On a measuring machine, a cable chain follows a carriage over 200 mm at up to 250 mm/s. This part ties the chain's moving end to the carriage.

Datum: the chain's centreline in height, and the carriage's middle in length.

- The carriage offers a vertical side face from 7 to 36 mm above the datum, running past the chain's end. It has two M5 threads 29.5 mm up, at -8 and +8 mm along.
- The chain's end tab stands upright, parallel to that face and close to it. It has two 4.5 mm holes at datum height, 84 and 98 mm along, and ends at 105 mm.
- The tab's screws are driven from the chain's side; nobody can hold a nut behind.
- Fixed stone lies 21 mm below the datum.
- Allow 30 N from the chain in any direction.
- 200 a year.

Both faces are upright and parallel, so a flat plate joins them with no bend. It runs from 16 mm before the middle to the tab's end at 105 mm, and from 10 mm below the datum to the top of the carriage face: 121 x 46 mm.

The chain's holes lie 7 mm below the carriage face. That is useful, because M4 clinch nuts pressed into 5.4 mm holes can stand out behind the plate there without touching the carriage. The lower edge still clears the stone by 11 mm.

A pull of 30 N away from the carriage bends the plate over 90 mm from the M5 screws. In 3 mm steel that is 30 x 90/(40.5 x 3²/6), about 44 MPa across the hole, so DC01 is ample. It is laser-cut, tumbled to take off the burr near the cables, and zinc plated.

The part in CadQuery (millimetres):

```python
"""Chain bracket."""

import cadquery as cq

SIDES = (-1, 1)
CLEAR = {2.5: 2.9, 3: 3.4, 4: 4.5, 5: 5.5, 6: 6.6, 8: 9, 10: 11, 12: 13.5, 16: 17}
CLINCH = {3: (4.2, 6.3, 1.5), 4: (5.4, 7.9, 2), 5: (6.4, 8.7, 2)}  # hole, body, height
BASE_Z = 515
BASE_H = 90
BASE_TOP = BASE_Z + BASE_H
GUIDE_H = 28
FOOT_Z = BASE_TOP + GUIDE_H
SHOE_H = 29
HOUSING_L = 30
HOUSING_SCREW_Y = 18.5
HOUSING_SCREW_Z = (7, 23)
LARGE = dict(axis=32)
CHAIN_END = 110
CHAIN_TAB = 28
CHAIN_HOLE_PITCH = 14
Y_CHAIN_Y = 215
Y_CHAIN_Z = BASE_TOP + 21
CHAIN_BRACKET_T = 3

CHAIN_HOLES = [-CHAIN_END - CHAIN_TAB / 2 + s * CHAIN_HOLE_PITCH / 2 for s in SIDES]
CHAIN_BRACKET_HOLES = [
    (HOUSING_L / 2 - z, BASE_TOP + LARGE["axis"] + HOUSING_SCREW_Y - Y_CHAIN_Z)
    for z in HOUSING_SCREW_Z
]

front, rear, low, top = -16, Y_CHAIN_Y - CHAIN_END, -10, FOOT_Z + SHOE_H - Y_CHAIN_Z
bracket = (
    cq.Workplane("YZ")
    .moveTo((front + rear) / 2, (low + top) / 2)
    .rect(rear - front, top - low)
    .extrude(CHAIN_BRACKET_T)
    .edges("|X")
    .fillet(3)
)
bracket = bracket.cut(
    cq.Workplane("YZ")
    .pushPoints(CHAIN_BRACKET_HOLES)
    .circle(CLEAR[5] / 2)
    .extrude(CHAIN_BRACKET_T)
)
bracket = bracket.cut(
    cq.Workplane("YZ")
    .pushPoints([(Y_CHAIN_Y + x, 0) for x in CHAIN_HOLES])
    .circle(CLINCH[4][0] / 2)
    .extrude(CHAIN_BRACKET_T)
)

result = bracket
```
